Front frame for the touch screen of a library robot: it closes the housing and holds display and camera. Measure from the middle of the housing's back face, z forward.

- Housing: 150 × 226 with 14 mm corners, and a camera hump on top, 44 wide and 13 high, with 8 mm corners and 4 mm hollows at its foot. Its rim is at z 17, its floor inside at z 4.
- Screws come from the back at (±54, ±106.5): 2.9 mm tapping, ending at z 12. The housing's seats for them stand up to z 5.
- Display: 130 × 203 and 4 thick, with a raised viewing area of 120.4 × 192.4, 2.8 high. It has no fixing holes.
- Camera: lens 6.5 across, at 116 above the middle.

No screws may show. Readers press the glass; a hard shove reaches 120 N. We build 100 a year.

A thin frame with long bosses and a hump, 100 times a year, doesn't justify a mould. I print it in PA12 powder and paint it.

The frame is 3 mm thick and follows the housing's outline, with a 1.5 mm rounded front edge. Its window of 121 × 193 leaves 0.3 mm round the raised glass, which is 0.2 mm lower than the frame is thick. Tape 0.3 mm thick sets the glass back further, to 0.5 mm below the front, so there is a low ledge to catch fingers or dirt.

The display is taped behind the frame. Its border overlaps by about 3,000 mm², so a 120 N shove in the middle loads the tape with 0.04 MPa. At a corner of the glass, 60 mm across and 96 mm up from the middle, the shove also tilts the display, and tape alone would see 0.040 + 0.054 + 0.064 = 0.16 MPa there. That is twice the 0.08 MPa or so that acrylic foam tape is usually allowed in a short pull, and nothing in the frame keeps the display from being pushed into the housing. So I ask the housing's designer for four hard pads, 10 mm across, at (±58, ±94). They stand on its floor, about 8.7 mm high, and are packed to just touch the display's back, which lies about 4.3 mm behind the housing's rim; both depths are measured before the housing is closed. The camera's lead runs on the inner side of the pads, so that none of them pinches it. A shove on a corner of the glass then lands on a pad, with 120 N / 79 mm² = 1.5 MPa, which is little for a hard plastic; elsewhere the pads share it with the tape.

Four bosses, 7 mm across, reach back to z 5 and meet the housing's seats. They pass 1.5 mm from the ends of the display. Their pilot holes stop at z 15, leaving 5 mm of material in front, so no screw shows. A 7 mm hole takes the camera's lens.

The part in CadQuery (millimetres):

```python
"""Bezel."""

import cadquery as cq

PILOT = {2.2: 1.7, 2.9: 2.3, 3.5: 2.8}  # pilot holes of tapping screws
SCREEN = (150, 226)
SCREEN_CORNER = 14
POD = (44, 13)
BACK_H = 17
BEZEL_T = 3
BEZEL_HOLES = (108, 213)
BEZEL_PAD = 5
VIEW = (121, 193)
LENS_Y = 116


def pad(size, corner, z0, z1, at=(0, 0)):
    """A rectangle with round corners, from z0 to z1."""
    return (
        cq.Workplane("XY", origin=(*at, z0))
        .rect(*size)
        .extrude(z1 - z0)
        .edges("|Z")
        .fillet(corner)
    )


def discs(d, z0, z1):
    """Discs at the places of the bezel's screws, from z0 to z1."""
    return (
        cq.Workplane("XY", origin=(0, 0, z0))
        .rarray(*BEZEL_HOLES, 2, 2)
        .circle(d / 2)
        .extrude(z1 - z0)
    )


# The screen's housing from the front, with the camera pod on top.
top = BACK_H + BEZEL_T
pod_foot = cq.selectors.BoxSelector(
    (-POD[0] / 2 - 1, SCREEN[1] / 2 - 1, BACK_H),
    (POD[0] / 2 + 1, SCREEN[1] / 2 + 1, top),
)
bezel = (
    pad(SCREEN, SCREEN_CORNER, BACK_H, top)
    .union(pad((POD[0], 2 * POD[1]), 8, BACK_H, top, at=(0, SCREEN[1] / 2)))
    .edges("|Z")
    .edges(pod_foot)
    .fillet(4)
    .faces(">Z")
    .edges()
    .fillet(1.5)
)

lens = cq.Workplane("XY", origin=(0, LENS_Y, BACK_H)).circle(7 / 2).extrude(BEZEL_T)

result = (
    bezel.union(discs(7, BEZEL_PAD, BACK_H))
    .cut(discs(PILOT[2.9], BEZEL_PAD, BACK_H - 2))
    .cut(pad(VIEW, 2, BACK_H, top))
    .cut(lens)
)
```
